A thin cable tube turns slowly in the middle of a robot's wrist joint and carries an encoder disc just over a circuit board, so its free end has to run true; this piece holds that end's ball bearing, 12 x 18 x 4 mm. Measured from the tube's axis and the tops of three M3 threaded standoffs, which stand on a 22.5 mm radius at 30, 150 and 270 degrees, the tube is 12 mm across and ends at 5.4 mm, the disc's hub stays 2.1 mm below, and plugs and leads come up from the board between the standoffs. The load is only the pull of a 3.5 mm cable, at no more than 30 turns a minute, and three are needed a year.

Leads must pass, so a full disc is out. I use a hub 24 mm across with three arms 8 mm wide, one to each standoff, and the plugs keep the space between.

The tube's other end is already fixed, so a carrier located by its own screws would force the tube sideways. The holes are therefore 3.4 mm on M3 screws. The bearing slides onto the tube, the carrier settles where the tube wants it, and only then are the screws tightened.

The plate is 5 mm of 6061-T6. A seat 18.02 mm across and 4 mm deep takes the bearing from above with slight play, and a small chamfer leads it in. Below it a 1 mm shoulder with a 16 mm opening stops the outer ring and clears the tube by 2 mm. Nothing in the metal keeps that ring from lifting out or turning, so it is bonded into the seat with a thin film of retaining compound, kept off the balls, before the carrier goes onto the tube. The top comes to 5 mm, just under the tube's end. The outline is laser-cut, and only the seat needs milling.

CAD program (build123d, mm):

```python
"""Small bearing carrier."""

import math
from types import SimpleNamespace as Sizes
from build123d import *

CLEAR = {2: 2.4, 3: 3.4, 4: 4.5, 5: 5.5, 6: 6.6, 8: 9, 10: 11}  # ISO 273, medium
BEARING_PLAY = 0.01
BOARD_T = 1.6
STANDOFF = 16
STAR_T = 2
FRICTION_T, BRAKE_SPACER_T = 1.5, 1.5  # the brake's friction washers, and the spacer that sets their spring
CARRIER_STANDOFF, CARRIER_T, CARRIER_ARM, CARRIER_WALL = 10, 5, 8, 3  # the carrier of the cable tube's bearing
DISC_GAP = 1.3
STANDOFF_ANGLES = (30, 150, 270)
CABLE_BEND = 3.3  # radius, in diameters
SMALL_SOCKET = Sizes(name="Small", r=34, depth=10, step=37.7, outer=39, lap=2, screw=3, length=10, count=6, inset=6, key=-8, far_side=1)


def joint_levels(j):
    """Heights along a joint's axis, from its gear to the arch of its cable. The cap is up, the branch's axis is at 0."""
    j.spigot_end = -j.nose - j.socket.depth
    j.web = j.gear_face - j.web_t
    j.ring0 = j.gear_face + j.spline_w - 1
    j.hat0 = j.ring0 + j.ring_w
    j.shield0 = j.hat0 + j.hat_t
    j.can0 = j.shield0 + j.shield_t
    j.seat = j.can0 + j.can_t
    j.front_bearing = j.can0 - 2 - j.bearing_w
    j.stack0 = j.seat + j.winding
    j.back0 = j.stack0 + j.stack + j.winding + 2
    j.spring0 = j.back0 + j.bearing_w
    j.back_lip = j.spring0 + j.preload.high
    j.back1 = j.back_lip + 2
    j.clutch0 = j.spring0 + j.clutch.high
    j.star0 = j.clutch0 + FRICTION_T
    j.clutch1 = j.star0 + STAR_T + FRICTION_T
    j.clip0 = j.clutch1 + BRAKE_SPACER_T
    j.board0 = j.back1 + STANDOFF
    j.shaft_end = j.board0 - DISC_GAP - 0.2
    j.flat0 = j.clutch0 - 0.7
    j.ring_top = j.board0 + 10
    j.carrier0 = j.board0 + BOARD_T + CARRIER_STANDOFF
    j.carrier1 = j.carrier0 + CARRIER_T
    j.tube_top = j.carrier1 + 0.4
    j.arch = j.ring_top + 3 + CABLE_BEND * j.cable
    return j


SMALL = joint_levels(Sizes(
    name="Small", socket=SMALL_SOCKET, r=39, branch_r=38.4, nose=49.7, branch=50, rim=35, rim_tilt=10, top=64, crown=11, boss_at=31.5, boss=4.5,
    wall=4, shelf_r=28, shelf_top=-11, dowel=(2, 6),
    gear=14, gear_face=-48.5, gear_r=35, pitch_r=17.8, spline_r=25, spline_w=6, race_r=27, ring_w=14.5, hat_t=2,
    screw=3, gear_count=8, gear_pcd=64, gear_screw=30, out_count=8, out_pcd=44, out_screw=20, web_t=6, shield_t=2.5, can_t=3,
    stator_r=25, gap_r=17.5, rotor_r=13, stack=14, winding=4, rim_w=1.6, can_r=27, torque=0.42, wire=1.3, lead_hole=4.5,
    bearing_r=8.5, bearing_outer=13, bearing_lip=11, bearing_w=5, end_r=8, shaft_bore=6.5, seal_r=10.5, seal_lip=7.5, seal_w=3, tube_r=6, tube_bore=5, tube_flat=5.8,
    preload=Sizes(inner=21.4, outer=25.6, t=0.3, high=1.5, newtons=40), tube_bearing=Sizes(bearing_r=6, bearing_outer=9, bearing_w=4),
    clutch=Sizes(inner=16.4, outer=20, t=0.45, waves=3.5, turns=6, free=7.7, high=5, newtons=115),
    clip=Sizes(t=1, groove=15.2, lug=3.7, b=2.2, gap=3.3), flat=7.4, star_r=14, track_r=11.3, disc_r=15, pole=1.28,
    standoff_at=22.5, board_r=33.5, cable=3.5, drop_at=31, axial_plug=245, side_plug=-44, brake_plug=(29.5, 232), rated=11, peak=28))


def polar(radius, angle):
    return radius * math.cos(math.radians(angle)), radius * math.sin(math.radians(angle))


def circles(points, d):
    """Round holes in a sketch."""
    with Locations(*points):
        Circle(d / 2, mode=Mode.SUBTRACT)


def standoff_points(j):
    return [polar(j.standoff_at, a) for a in STANDOFF_ANGLES]


def carrier_bores(j):
    """Radii of the bearing's seat and of its shoulder."""
    return j.tube_bearing.bearing_outer + BEARING_PLAY, j.tube_bearing.bearing_outer - 1


j = SMALL

seat, shoulder = carrier_bores(j)
with BuildPart() as part:
    with BuildSketch():
        Circle(j.tube_bearing.bearing_outer + CARRIER_WALL)
        with PolarLocations(j.standoff_at / 2, len(STANDOFF_ANGLES), STANDOFF_ANGLES[0]):
            SlotCenterToCenter(j.standoff_at, CARRIER_ARM)
        Circle(shoulder, mode=Mode.SUBTRACT)
        circles(standoff_points(j), CLEAR[3])
    extrude(amount=CARRIER_T)
    with Locations((0, 0, CARRIER_T)):
        CounterSinkHole(seat, seat + 0.3, j.tube_bearing.bearing_w, 90)

result = part.part
```
